- Carries steel plate on rolling balls in front of a shear's blades, so that one person can slide it.
- Load: a 200 kg sheet, at worst all on one tray.
- Ball units: 55 kg each, flange 70 mm, body 42 mm across and 20 mm deep, two M5 screws 56 mm apart. The ball's top stands 10 mm above the face that the unit sits on.
- Datum: the tray's middle, and the plane of the ball tops. Seats for the tray lie 68 mm below that plane.
- Two posts of 25 mm, welded under the tray, stand on the seats, 495 mm to either side of the middle. An M10 screw with a 17.5 mm button head goes down each; no head may touch the plate.
- The table's front edge is 118 mm in front of the middle.
- End plates of 5 mm close the tray to 1046 mm overall.
- Dusty workshop; 120 a year.

Five ball units carry 275 kg between them, enough for the whole sheet if it beds evenly on four or more. They sit 206 mm apart in two staggered rows, 64 mm behind the middle and 60 mm in front, so the plate does not balance on a single line.

The tray is a channel folded from 5 mm S235, 226 mm wide and 58 mm high. A 2 kN load midway between the posts gives 2000 × 990/4 = 495 N m, about 54 MPa at the legs' lower edges, with the middle ball hole allowed for. The sheet is also thick enough to tap M5 directly, so no nuts are needed underneath.

Over each post is a 19 mm hole. The M10 head drops through and bears on the post, so it stands only 0.5 mm proud, well below the ball tops. Laser cutting makes the outline and holes, and two bends finish the form. The legs' lower edges are broken 0.4 mm, because hands meet them.

CAD program (CadQuery, mm):

```python
"""Ball tray. z = 0 is the face that the ball units sit on, 10 below the ball tops; y runs to the rear."""

import cadquery as cq

SIDES = (-1, 1)  # left, right


def row(count, pitch, middle=0):
    """Evenly spaced places about a middle."""
    return [middle + pitch * (k - (count - 1) / 2) for k in range(count)]


EDGE_BREAK = 0.4  # on cut edges that a hand meets, milled or dressed by hand before the coat
TABLE_TOP = 730
PAD_T = 12
PAD_TOP = TABLE_TOP + PAD_T
TRAY_L = 1046
TRAY_W = 226
TRAY_TOP = 800
TRAY_T = 5
TRAY_R = 5
TRAY_H, TRAY_SCREW, TRAY_HOLE = TRAY_TOP - PAD_TOP, 495, 19
BALL_PLACES = [(x, 64 if k % 2 == 0 else -60) for k, x in enumerate(row(5, 206))]
BALL_BODY = 42
BALL_SCREWS = 56

length = TRAY_L - 2 * TRAY_T

inside = (
    cq.Workplane("XY", origin=(0, 0, -TRAY_H))
    .box(length, TRAY_W - 2 * TRAY_T, TRAY_H - TRAY_T, centered=(True, True, False))
    .edges("|X and >Z")
    .fillet(TRAY_R)
)

tray = (
    cq.Workplane("XY", origin=(0, 0, -TRAY_H))
    .box(length, TRAY_W, TRAY_H, centered=(True, True, False))
    .edges("|X and >Z")
    .fillet(TRAY_R + TRAY_T)
    .cut(inside)
    .edges("|X and <Z")
    .chamfer(EDGE_BREAK)
)

tray = (
    tray.faces(">Z")
    .workplane(origin=(0, 0, 0))
    .pushPoints(BALL_PLACES)
    .hole(BALL_BODY + 1, TRAY_T)
    # Tapped holes, plain at the thread's diameter
    .pushPoints([(x + dx, y) for x, y in BALL_PLACES for dx in row(2, BALL_SCREWS)])
    .hole(5, TRAY_T)
    .pushPoints([(s * TRAY_SCREW, 0) for s in SIDES])
    .hole(TRAY_HOLE, TRAY_T)  # the screws' heads sink in and bear on the posts
)

result = tray
```
